This part joins the ported head of a solvent waste cap to the bottle and carries a loose clamping collar. Heights are from its seal face, up positive. The head's 34 mm stem seats at +16; its spigot hangs 14 mm below that, with an O-ring groove 22 mm across from +15 to +12.5 (1.5 mm cord, 20% squeeze), an M24 x 1.5 thread from +12.5 to +5 and an 18 mm drip lip. The collar has a 30 mm hole, bears at +3, reaches +5, and must first pass over the part with its 35.2 mm thread crests. A sealing ring, 24 mm bore and 1.75 mm thick, hangs below the seal face, and the bottle's mouth is 25 mm. Clamp force reaches 300 N, and the head is tightened to 4 N m with the collar in place. Water, alcohols and acetonitrile run through at 5 to 40 °C; 600 are needed a year.

Polypropylene bears these solvents, and turning gives a clean seal face and a true O-ring bore.

The flange is 34.8 mm across: it passes the collar's crests with 0.2 mm a side and, inside its 0.4 mm chamfer, overlaps the 30 mm hole by 2 mm a side. The neck is 29.6 mm, so the collar spins with 0.4 mm of play.

Inside, a 24.4 mm bore leaves the cord 1.2 mm, the 20% squeeze asked for. Its mouth opens to 25.2 mm to lead the ring in. Below the thread a funnel narrows to a 19 mm bore, wider than the drip lip, so stray liquid drains.

The nose is 24.5 mm, to centre in the mouth, with a 24 mm groove that keeps the sealing ring on. It tapers to 21 mm to shed drips.

Six flats, 28.5 mm across, run from +10 to +16, clear of the collar. They take the 4 N m and leave 2 mm of wall beside the O-ring bore.

The part in FreeCAD (millimetres):

```python
"""Insert."""

import math

import FreeCAD as App
import Part
from FreeCAD import Vector

JOINT_D, JOINT_PITCH = 24, 1.5  # M24 x 1.5, head in insert, tightened to 4 N m on the shoulder
CAP_D = 37.6
CAP_DEPTH = 1.2
RING_BORE, RING_CORD, RING_SQUEEZE = 21.5, 1.5, 0.2
GLAND_D, GLAND_W, GLAND_LAND = RING_BORE + 0.5, 2.5, 1  # its groove in the spigot, also the thread's relief
GLAND_END = GLAND_LAND + GLAND_W
SEAL_BORE = GLAND_D + 2 * RING_CORD * (1 - RING_SQUEEZE)
SPIGOT_L, LIP_D = 14, 18  # the spigot points down and ends in a drip lip, so the waste falls past the joint
SPIGOT_THREAD_END = SPIGOT_L - (JOINT_D - LIP_D) / 2
COLLAR_HOLE = 30
BREAK = 0.4
SEAT_D = CAP_D - 2 * CAP_DEPTH  # centres the flange
PLAY = 0.4  # on the diameter, in the collar
NECK_D, NECK_TOP = COLLAR_HOLE - PLAY, 16
FLATS_AF, FLATS_Z = 28.5, 10  # held on all six, in split jaws, while the head is screwed in
FLANGE_D, FLANGE_T = SEAT_D - PLAY, 3  # passes the collar's thread crests
SEAL_MOUTH = SEAL_BORE + 2 * BREAK  # leads the O-ring in
SOCKET_DEPTH, SOCKET_CORE = SPIGOT_THREAD_END + JOINT_PITCH / 2, JOINT_D - JOINT_PITCH
BORE_D = 19  # wider than the drip lip; the socket drains into it through a funnel
NOSE_D, NOSE_TIP_D, NOSE_LAND, NOSE_L = 24.5, 21, 4, 10  # centres in the bottle's mouth and sheds drips
GROOVE_D = 24  # keeps the liner, which stretches 2% over the nose
SOCKET_TOP, SOCKET_END = NECK_TOP - GLAND_END - (SEAL_BORE - JOINT_D) / 2, NECK_TOP - SOCKET_DEPTH
FUNNEL_TOP = NECK_TOP - SPIGOT_L
FUNNEL_END = FUNNEL_TOP - (SOCKET_CORE - BORE_D) / 2
GASKET_T = 1.5
FACING_T = 0.25
LINER_T = GASKET_T + FACING_T

wall = [
    (BORE_D / 2, -NOSE_L),
    (NOSE_TIP_D / 2, -NOSE_L),
    (NOSE_D / 2, -NOSE_LAND),
    (NOSE_D / 2, -LINER_T),
    (GROOVE_D / 2, -LINER_T),
    (GROOVE_D / 2, 0),
    (FLANGE_D / 2 - BREAK, 0),
    (FLANGE_D / 2, BREAK),
    (FLANGE_D / 2, FLANGE_T - BREAK),
    (FLANGE_D / 2 - BREAK, FLANGE_T),
    (NECK_D / 2, FLANGE_T),
    (NECK_D / 2, NECK_TOP - BREAK),
    (NECK_D / 2 - BREAK, NECK_TOP),
    # Socket for the head: lead-in, O-ring bore, thread and funnel
    (SEAL_MOUTH / 2, NECK_TOP),
    (SEAL_BORE / 2, NECK_TOP - GLAND_LAND),
    (SEAL_BORE / 2, NECK_TOP - GLAND_END),
    (JOINT_D / 2, SOCKET_TOP),
    (JOINT_D / 2, SOCKET_END),
    (SOCKET_CORE / 2, SOCKET_END),
    (SOCKET_CORE / 2, FUNNEL_TOP),
    (BORE_D / 2, FUNNEL_END),
]
profile = Part.makePolygon([Vector(r, 0, z) for r, z in wall + wall[:1]])
body = Part.Face(profile).revolve(Vector(0, 0, 0), Vector(0, 0, 1), 360)

# Six spanner flats
flats_r = FLATS_AF / 2 / math.cos(math.radians(30))
hexagon = [Vector(flats_r * math.cos(math.radians(a)), flats_r * math.sin(math.radians(a)), FLATS_Z)
           for a in range(0, 360, 60)]
flats_h = NECK_TOP - FLATS_Z
hex_prism = Part.Face(Part.makePolygon(hexagon + hexagon[:1])).extrude(Vector(0, 0, flats_h))
flats = Part.makeCylinder(FLANGE_D / 2, flats_h, Vector(0, 0, FLATS_Z)).cut(hex_prism)

result = body.cut(flats)
Part.show(result)
```
